On each flank of a small gripper's body a cross pin slides in an open track. It needs a cover that stops the pin from wandering out sideways.

Datum: the point midway between the two jaw pivots; "back" is away from the jaws.
- The flank is flat and 34 mm wide. Its front is a half circle of 17 mm radius, centred 4 mm back.
- The sliding pin is 4 mm thick and runs on the centre line, its axis from 17.5 to 33 mm back. Its ends lie 0.2 mm below the surface.
- Jaw pivots, 5.97 mm, come through 9 mm above and below the datum. Their heads and clips, 8 to 9 mm across, bear on the cover.
- M4 threads: 17 mm back, 10 mm above and below.
- Beyond 37 mm back the flank is kept for a sensor bracket.
- Knocks, oil. 1,600 a year.

A flat cover is enough, since the pin pushes sideways only by chance. What it has to survive is knocks and the pivots' heads, so I take 2.5 mm spring steel, blackened, which springs back where soft sheet would stay bent.

The outline follows the body's round front at a 16 mm radius, 1 mm inside its edge, so nothing overhangs to catch. Full width ends 26 mm back. From there only a rounded lobe, 14 mm wide, runs on along the centre line to 35.5 mm. That covers the pin at the end of its travel, whose rear edge reaches 35, and stays off the sensor bracket's ground.

Two 4.5 mm holes take the M4 screws. The pivot holes are 6.3 mm, so the plate doesn't locate the pins, yet the 8 mm heads still bear on it. The plate is the same above and below the centre line, so one shape fits both flanks. Laser cutting needs no tool and no bend follows.

The model, in OpenSCAD:

```openscad
// Side plate. The brief's datum lies at x = 83, y = 0; x runs toward the jaws, y across the flank, and the face on z = 0 lies against the body.

$fn = 96;

BODY_W = 34;
BODY_L = 96;
PIVOT_X = 83;
PIVOT_Z = 9;
PLATE_T = 2.5;
PLATE_R = 16;
PLATE_FROM = 57;
PLATE_LOBE_R = 7;
PLATE_CORNER = 3;
PLATE_LOBE_TO = 47.5;  // the lobe reaches 9.5 further back, over the end of the drive pin's track
PLATE_SCREW_CLEAR = 4.5;  // M4 clearance
PLATE_SCREW_X = 66;
PLATE_SCREW_Z = 10;
PLATE_PIN_HOLE = 6.3;
NOSE_X = BODY_L - BODY_W / 2;
eps = 0.01;

module plate_outline() {
    // fillets where the lobe meets the plate's back edge
    offset(r = -PLATE_CORNER) offset(delta = PLATE_CORNER) {
        hull() {
            translate([NOSE_X, 0]) circle(PLATE_R);
            for (side = [-1, 1])
                translate([PLATE_FROM + PLATE_CORNER, side * (PLATE_R - PLATE_CORNER)])
                    circle(PLATE_CORNER);
        }
        translate([PLATE_LOBE_TO + PLATE_LOBE_R, 0]) circle(PLATE_LOBE_R);
    }
}

module hole(d) {
    translate([0, 0, -eps]) cylinder(d = d, h = PLATE_T + 2 * eps);
}

difference() {
    linear_extrude(PLATE_T) plate_outline();
    for (side = [-1, 1]) {
        translate([PLATE_SCREW_X, side * PLATE_SCREW_Z, 0]) hole(PLATE_SCREW_CLEAR);
        translate([PIVOT_X, side * PIVOT_Z, 0]) hole(PLATE_PIN_HOLE);
    }
}
```
